Robot vacuum cleaner, drive wheels: we need the tyre, 60,000 a year.

Its seat is an ABS rim, 56 mm across and 14 wide, with six keys spaced evenly round it, each 3 mm wide and 1 high, running the full width. The axle stands 31.5 mm above the floor. The wheel turns in a housing that leaves 66 mm across, and 8.5 mm outboard and 9.7 inboard of the wheel's middle.

Each tyre carries up to 8.8 N and should pull with about 6 N before it slips, on tile, laminate and varnished wood, dusty or slightly damp. It also has to climb 3 mm door bars. It must not mark the floor or creep round its rim, and our line fits it by hand without glue.

Pulling 6 N under 8.8 N needs a friction of about 0.7, so the tread must be soft. Soft TPE gives that grip on clean, dry floors and moulds like a plastic, with no curing step. On dust or damp its friction can fall to about 0.4, which pulls only 0.4 x 8.8 = 3.5 N, so the 6 N can't be counted on there. Before the mould is cut, a sample wheel must be pulled over each floor, dusty and damp, and the buyer must settle whether what it holds is enough.

The axle's height sets the diameter at 63 mm. At 15 mm wide it leaves 1 mm of the housing free outboard and 2.2 inboard.

The bore is 55 mm, stretched by 2 % over the 56 mm rim, so it stays on without glue. The stretch carries the tread outward too: moulded at 63 mm, a tyre measures about 63.9 on the rim and lifts the axle by 0.4 mm. So this one is moulded at 62.1 mm, as the model has it, and comes to 63 on its rim. Stretch alone could creep, so six grooves take the rim's keys. At 0.2 N m they share 0.2/0.028 = 7 N, little more than 1 N each.

The tread has two rows of 22 blocks, 1 mm high, whose edges catch a door bar. The rows are staggered by half a pitch, so one has a block down where the other has a gap. The mould parts between them. Under the gaps 2.55 mm of rubber remain, and 1.55 over the keys.

The model, in FreeCAD:

```python
"""Tyre."""

from math import cos, radians, sin

import FreeCAD as App
import Part
from FreeCAD import Vector

WHEEL_D = 63  # on the rim
GROWTH = 0.9  # what the stretch over the rim adds to the moulded diameter
WHEEL_W = 15
BLOCKS, TREAD, RIM_D, RIM_KEYS = 22, 1, 56, 6
AXIS = Vector(0, 0, 1)


def polar(r, angle):
    return Vector(r * cos(radians(angle)), r * sin(radians(angle)), 0)


def rim_plan(d):
    plan = Part.makeCylinder(d / 2, WHEEL_W, Vector(0, 0, -WHEEL_W / 2))
    key = Part.makeBox(2, 3, WHEEL_W, Vector(d / 2 - 1, -1.5, -WHEEL_W / 2))
    keys = [key.rotated(Vector(0, 0, 0), AXIS, k * 360 / RIM_KEYS) for k in range(RIM_KEYS)]
    return plan.multiFuse(keys).removeSplitter()


pitch, r = 360 / BLOCKS, (WHEEL_D - GROWTH) / 2
edges = []
for k in range(BLOCKS):
    a, b, c = [polar(r, pitch * (k + f)) for f in (-0.25, 0, 0.25)]
    d, e, f = [polar(r - TREAD, pitch * (k + f)) for f in (0.27, 0.5, 0.73)]
    edges += [
        Part.Arc(a, b, c).toShape(),
        Part.makeLine(c, d),
        Part.Arc(d, e, f).toShape(),
        Part.makeLine(f, polar(r, pitch * (k + 0.75))),
    ]
row = Part.Face(Part.Wire(edges))

upper = row.extrude(Vector(0, 0, WHEEL_W / 2))
lower = row.rotated(Vector(0, 0, 0), AXIS, pitch / 2).extrude(Vector(0, 0, -WHEEL_W / 2))
tyre = upper.fuse(lower).removeSplitter()
tyre = tyre.cut(rim_plan(RIM_D - 1)).removeSplitter()  # stretched by 2 % over the keyed rim

result = tyre
Part.show(result)
```
